- One round eye of a toy insect, pushed on a pin at the side of the head. The head is about 32 mm wide, and the eye should look large on it.
- The pin, measured outward from its 7.8 mm collar, on which the eye sits:
  - 0 to 2.4 mm: a land 6.4 mm across;
  - 5.8 to 8.2 mm: a land 6.0 mm across;
  - the pin ends at 9.6 mm and should not stick out.
- The eye does not turn in use. A child pushes it on and pulls it off.
- No sharp edges.
- Needed: 100,000 a year.

At 20.5 mm across, the eye is nearly two thirds of the head's width. Its 9.6 mm depth brings the outer face level with the pin's end. The domed side faces the head and the open, spoked side faces out.

The bore is stepped to suit the two lands. The smaller land passes freely through the larger seat, so both start to grip only in the last 2.4 mm of the push. Each seat bears on four ribs, 0.6 mm wide and 0.02 mm tight, to keep the force within a child's hand.

A solid disc this thick would sink and cool slowly. A ring-shaped pocket between radii of 5.7 and 8.2 mm hollows it from the open side, and four 1.5 mm spokes tie rim to hub. It is moulded in ABS and parts at its widest circle, where a 0.2 mm step hides the seam.

The part in build123d (millimetres):

```python
"""Eye wheel. The open face lies on z = 0, the dome above it; the pin's collar is at z = 9.6, so z runs toward the head."""

from build123d import *

HAND_FIT = (0.02, 0.6)  # what a child joins and parts: interference, and the width of the four ribs that bear it
RIB_RELIEF = 0.1
WHEEL_D = 20.5
WHEEL_W = 9.6
WHEEL_RIM = 3.8
WHEEL_STEP = 0.2  # the seam between the rim and the dome
WHEEL_BACK_D = 10
WHEEL_POCKET = (5.7, 8.2, 5.5)
WHEEL_SPOKE = 1.5
WHEEL_SEAT = 2.4  # the wheel sits on two lands of its pin
PIN_D = 6.4
PIN_TIP_D = 6


def ribbed_hole(d, length, fit=HAND_FIT):
    """A hole along z that grips a pin of diameter d on four ribs."""
    tight, wide = fit
    with BuildPart() as part:
        with BuildSketch():
            Circle(d / 2 + RIB_RELIEF)
            with PolarLocations(0, 2, angular_range=180):
                Rectangle(2 * d, wide, mode=Mode.SUBTRACT)
            Circle((d - tight) / 2)
        extrude(amount=length)
    return part.part


r, bore, tip = WHEEL_D / 2, PIN_D / 2 - RIB_RELIEF / 2, PIN_TIP_D / 2 - RIB_RELIEF / 2
inner, outer, deep = WHEEL_POCKET
with BuildPart() as part:
    with BuildSketch(Plane.XZ):
        with BuildLine():
            Polyline((WHEEL_BACK_D / 2, WHEEL_W), (bore + 0.4, WHEEL_W), (bore, WHEEL_W - 0.4), (bore, WHEEL_W - WHEEL_SEAT), (tip + 2 * RIB_RELIEF, WHEEL_RIM), (tip, WHEEL_RIM),
                     (tip, WHEEL_RIM - WHEEL_SEAT), (PIN_D / 2, WHEEL_RIM - WHEEL_SEAT - 0.4), (PIN_D / 2 + RIB_RELIEF, 0), (r - 0.5, 0), (r - 0.1, 0.4), (r, WHEEL_RIM), (r - WHEEL_STEP, WHEEL_RIM))
            RadiusArc((r - WHEEL_STEP, WHEEL_RIM), (WHEEL_BACK_D / 2, WHEEL_W), -6.5)
        make_face()
    revolve(axis=Axis.Z)
    with Locations((0, 0, WHEEL_W - WHEEL_SEAT)):
        add(ribbed_hole(PIN_D, WHEEL_SEAT), mode=Mode.SUBTRACT)
    add(ribbed_hole(PIN_TIP_D, WHEEL_RIM), mode=Mode.SUBTRACT)
    with BuildPart(mode=Mode.SUBTRACT):
        with BuildSketch(Plane.XZ):
            Polygon((inner, 0), (outer, 0), (outer - 0.15, deep), (inner + 0.15, deep + 2), align=None)
        revolve(axis=Axis.Z)
        for plane in (Plane.XZ, Plane.YZ):
            with BuildSketch(plane):
                Trapezoid(WHEEL_SPOKE, WHEEL_W, 91, align=(Align.CENTER, Align.MIN))
            extrude(amount=r, both=True, mode=Mode.SUBTRACT)

result = part.part
```
